Our radiators are stacks of 16 thin, oil-filled steel panels, each 520 mm wide and 1,380 mm high. They are joined only at the top and bottom headers, so on the road they could sway, touch and lose their air gaps. Keep them apart along their upright edges.

Counting from the first panel, the edges stand at 45 mm pitch, so the last is at 675 mm. Each edge is a flat seam of two 1.2 mm sheets. It is 10 mm deep; behind it the panel swells out and must not be touched. The next radiator's panels are 60 mm away, so stay within 25 mm of the edges.

Each radiator gets four such pieces, two a side, one low down and one at mid-height. They live outdoors, on metal at up to 100 °C. With four radiators per transformer we need 1,600 a year.

A comb does this in one piece. S235 flat bar, 30 × 8 mm, is sawn to 695 mm, and 16 notches at 45 mm pitch are milled across it. It is the same sort of steel as the panels, so it can be welded to them and expands with them.

A seam is nominally 2.4 mm thick and each notch 3 mm wide, so a panel has 0.6 mm to move, which costs the air gaps next to nothing. A notch of 2.5 mm would be too tight to be sure of pushing the comb over all 16 edges: 1.2 mm sheet can come 0.06 mm too thick, and two such sheets make a seam of 2.52 mm. Even that seam has 0.48 mm to spare in a 3 mm notch. The notches are 4.5 mm deep. With 0.2 mm left at the floor they hold 4.3 mm of the seam, and the bar stays more than 5 mm clear of the swell.

Behind each notch 3.5 mm of steel keeps the comb in one piece, and the bar stands less than 4 mm out from the panels.

The bar runs 10 mm past the centres of the outer notches. That gives metal for a weld to the first and last panels; the others are simply held.

The model, in OpenSCAD:

```openscad
// Panel strap.

$fn = 96;

PANELS = 16;
PANEL_PITCH = 45;
STRAP_W = 30;
STRAP_T = 8;
STRAP_LAND = 10;
NOTCH_W = 3;
NOTCH_DEPTH = 4.5;

eps = 0.01;

// A comb that keeps the panels at their pitch; it is welded to the first and the last.
// x = 0 is the middle of the bar, so the first panel is at x = -337.5; the notches open at z = 0, toward the panels.
module panel_strap() {
    span = (PANELS - 1) * PANEL_PITCH;
    length = span + 2 * STRAP_LAND;

    difference() {
        translate([-length / 2, -STRAP_W / 2, 0])
            cube([length, STRAP_W, STRAP_T]);

        for (i = [0 : PANELS - 1])
            translate([i * PANEL_PITCH - span / 2 - NOTCH_W / 2, -STRAP_W / 2 - eps, -eps])
                cube([NOTCH_W, STRAP_W + 2 * eps, NOTCH_DEPTH + eps]);
    }
}

panel_strap();
```
